- One spring that carries two wheels of a delivery robot, one ahead of a rocking pivot and one behind.
- Datum: the pivot's axis, in the spring's middle plane.
- Rocker: a flat sole 18 below the axis, 58 long and 46 wide, with M8 threads 20 ahead and 20 behind.
- Axles: 135 ahead and behind, 77 below the axis. Each wheel's carrier has a pad that rises 22° toward the pivot and lies 22 above its axle, square to the slope. On it are M6 threads 35 and 55 from the axle, in a channel 34.3 wide that runs from 20 to 64 from the axle.
- The spring lies under sole and pads, clamped by plates.
- Load: 200 N a wheel at rest, 1.8 kN upward in a drop, both in the tyre's middle, 62 outboard of the spring's middle plane. Steering scrubs the tyres sideways.
- Room: tyres 33 outboard, motor leads 27 inboard.
- Wet, salted roads. 600 a year.

The drop sets the section. From the axle to the clamp's edge is 135 - 29 = 106 mm, so 1.8 kN gives 191 N m. A strip 46 x 4.76 mm has a section modulus of 174 mm³ and sees 1,100 MPa in bending. The tyre's middle lies 62 mm outboard, so the drop also twists the strip with 112 N m. Over 0.312 x 46 x 4.76² = 325 mm³ that is 340 MPa of shear, and the two together come to √(1,100² + 3 x 340²) = 1,250 MPa. Spring steel at 46 HRC yields at about 1,350, so the strip holds, with only 100 to spare. A 4 mm strip would see 1,760 and stay bent.

I cut it from strip and give it two 22° bends with an inner radius of 24 mm. Those stretch the outer fibres by about 9 %, so it is bent soft and hardened afterwards. Its edges are broken in the vibratory trough before that, because a crack would start at a raw laser edge. Paint keeps the salt off.

The full width runs past both bends. Only then does it narrow to 34 mm, to lie in the carriers' channels, which keep the wheels in line when they scrub. The M8 holes are a close 8.3 mm, so the leaf can hardly turn on the rocker.

The part in build123d (millimetres):

```python
"""Bogie leaf, with y rearward and z up from the ground under its leading axle; the pivot's axis lies at y = 135, z = 172.
Axle 0 and the values marked front belong to another leaf."""

import math
from build123d import *

SIDES = (-1, 1)  # right, left
CLEAR = {3: 3.4, 4: 4.5, 5: 5.5, 6: 6.6, 8: 9}  # ISO 273 clearance holes
AXLE_PITCH = 270
AXLE_Y = (-AXLE_PITCH, 0, AXLE_PITCH)
TYRE_D = 190
AXLE_Z = TYRE_D / 2
LEAF_W = 46
LEAF_RISE = 22
LEAF_T, LEAF_R, TAPER_END = (3.42, 4.76), (18, 24), (130, 94)  # front, bogie
TIP_W = 34
CLOSE_M8 = 8.3
CARRIER_TAIL = 64
CARRIER_PAD = 22
TIP_SCREW_Y, TIP_START = (35, 55), 26
ROOT_PITCH = 40
PIVOT_Y = (AXLE_Y[1] + AXLE_Y[2]) / 2
PIVOT_Z = 172
ROCKER_HALF = 18
SHEET = 3.04
BEND_R = 4


def sin(angle):
    return math.sin(math.radians(angle))


def cos(angle):
    return math.cos(math.radians(angle))


def outline(*corners):
    """A polygon whose corners (x, y) or (x, y, radius) are rounded where they name a radius."""
    with BuildSketch() as shape:
        turning = sum(a[0] * b[1] - a[1] * b[0] for a, b in zip(corners, corners[1:] + corners[:1]))
        Polygon(*[c[:2] for c in (corners if turning > 0 else corners[::-1])], align=None)
        for x, y, radius in (c for c in corners if len(c) == 3):
            fillet(shape.vertices().sort_by_distance((x, y, 0))[0], radius)
    return shape.sketch


def strip(points, thickness=SHEET, radius=BEND_R):
    """The section of a bent sheet that lies to the left of the line through the points."""
    points = [Vector(p) for p in points]
    ways = [(b - a).normalized() for a, b in zip(points, points[1:])]
    near, far = [], []
    for point, before, after in zip(points, ways[:1] + ways, ways + ways[-1:]):
        mitre = Vector(0, 0, 1).cross(before + after) / (1 + before.dot(after))
        turn, other = before.cross(after).Z, point + mitre * thickness
        radii = [()] * 2 if abs(turn) < 1e-9 else [(radius + thickness,), (radius,)][:: 1 if turn > 0 else -1]
        near.append((point.X, point.Y, *radii[0]))
        far.append((other.X, other.Y, *radii[1]))
    return outline(*near, *reversed(far))


def prism(shape, plane, depth):
    """A sketch laid on a plane and extruded along its normal."""
    return Solid.extrude((plane * shape).face(), plane.z_dir * depth)


def bores(plane, spots, diameter, depth):
    """Plain holes that start on the plane and run along its normal, as a list of cutters."""
    return [Solid.make_cylinder(diameter / 2, depth, Plane(plane.from_local_coords(spot), plane.x_dir, plane.z_dir)) for spot in spots]


ROOT_HOLES = [(0, side * ROOT_PITCH / 2) for side in SIDES]


def carrier_place(x, axle):
    """Axle 0 and 1 lead their leaves; axle 2 trails."""
    return Location((x, AXLE_Y[axle], AXLE_Z), (0, 0, 180 * (axle == 2))) * Rot(LEAF_RISE, 0, 0)


def on_leaf(axle, along=None, height=None):
    """y and z of the leaf's upper face, so far along from the axle or at that height."""
    if along is None:
        along = (height - AXLE_Z - CARRIER_PAD * cos(LEAF_RISE)) / sin(LEAF_RISE)
    point = (carrier_place(0, axle) * Pos(0, along, CARRIER_PAD)).position
    return point.Y, point.Z


def leaf(kind, line, axles, root, holes, diameter):
    """Narrower toward each tip, which lies in its carrier's channel."""
    with BuildPart() as spring:
        add(prism(strip(line, LEAF_T[kind], LEAF_R[kind]), Plane.YZ.offset(-LEAF_W / 2), LEAF_W))
        for axle in axles:
            add(bores(Plane(carrier_place(0, axle) * Pos(0, 0, CARRIER_PAD - 5)), [(0, y) for y in TIP_SCREW_Y], CLEAR[6], 6), mode=Mode.SUBTRACT)
            for side in SIDES:
                waste = outline((side * TIP_W / 2, 0), (side * TIP_W / 2, CARRIER_TAIL + 2, 20), (side * LEAF_W / 2, TAPER_END[kind]), (side * LEAF_W, TAPER_END[kind]), (side * LEAF_W, 0))
                add(prism(waste, Plane(carrier_place(0, axle) * Pos(0, 0, CARRIER_PAD - 5)), 6), mode=Mode.SUBTRACT)
        add(bores(Plane(Pos(0, root[0], root[1] - 5)), holes, diameter, 6), mode=Mode.SUBTRACT)
    return spring.part


top = PIVOT_Z - ROCKER_HALF

result = leaf(1, [on_leaf(2, TIP_START), on_leaf(2, height=top), on_leaf(1, height=top), on_leaf(1, TIP_START)], [1, 2], (PIVOT_Y, top), ROOT_HOLES, CLOSE_M8)
```
